Under the nose of a spraying drone hangs a small diaphragm pump. This part holds it.

Positions are forward of the hub's centre and below its flat underside, in mm:
- Pump: 46 wide, front face 118 forward, top 10 below. Four M3 threads in that face, 18 to each side, 28 and 44 below.
- Hub: two M3 threads in the underside, 7 to each side, 128 forward. The hub ends at 134.
- The pump's lead drops from the hub into the gap over the pump, which must stay open.
- The pump weighs 0.4 kg, centred 95 forward. A landing at three times weight makes that 12 N. It also vibrates.
- Screws must be reachable with the pump in place.

Crop chemicals wet it. Yearly need: 120.

One bend is enough. The bracket is an angle of 2 mm 5052-H32, 50 mm wide, cut by laser, bent and anodised.

The upright lies on the pump's front face and reaches 52 mm down, 8 mm past the lower screws. The short leg turns forward, away from the pump. Turned back, it would miss the hub's threads and fill the gap that the lead needs. Forward, both hub screws go in from below in the open, and the leg ends at the hub's edge.

The price is a lever of 33 mm from the pump's centre to the hub screws. With 12 N that is 0.4 N m. Across the two 3.4 mm holes, 43 mm of width remains, and the stress is about 14 MPa. That leaves a wide margin for vibration.

CAD program (build123d, mm):

```python
"""Pump bracket. Hangs under the nose; it stands where it is on the aircraft: y = 0 is the hub's centre and forward is -y; z counts from the ground, and the hub's underside is at 310."""

from build123d import *

SIDES = (1, -1)
CLEAR = {3: 3.4, 4: 4.5, 6: 6.6}
SHEET = 2
ARM_Z, HUB_GAP = 327, 30
FLOOR_Z = ARM_Z - HUB_GAP / 2
BELLY_Z = FLOOR_Z - SHEET
HUB_Y = 134
CRADLE_Y = 128
CRADLE_SCREW_X = 7
PUMP_Y = -95
PUMP_D = 46
PUMP_HEAD_Z = 258
PUMP_SCREW_X, PUMP_SCREW_Z, BRACKET_W = 18, (266, 282), 50
PUMP_FACE_Y = PUMP_Y - PUMP_D / 2

front = PUMP_FACE_Y - SHEET
with BuildPart() as bracket:
    with BuildSketch(Plane.YZ) as section:
        Polygon((front, PUMP_HEAD_Z), (PUMP_FACE_Y, PUMP_HEAD_Z), (PUMP_FACE_Y, BELLY_Z), (-HUB_Y, BELLY_Z), (-HUB_Y, BELLY_Z - SHEET), (front, BELLY_Z - SHEET), align=None)
        fillet([v for v in section.vertices() if (v.X, v.Y) == (PUMP_FACE_Y, BELLY_Z)], 2 * SHEET)
        fillet([v for v in section.vertices() if (v.X, v.Y) == (front, BELLY_Z - SHEET)], SHEET)
    extrude(amount=BRACKET_W / 2, both=True)
    with Locations(*[(side * CRADLE_SCREW_X, -CRADLE_Y, BELLY_Z) for side in SIDES]):
        Hole(CLEAR[3] / 2)
    with Locations(*[Location((side * PUMP_SCREW_X, front, z), (90, 0, 0)) for side in SIDES for z in PUMP_SCREW_Z]):
        Hole(CLEAR[3] / 2)

result = bracket.part
```
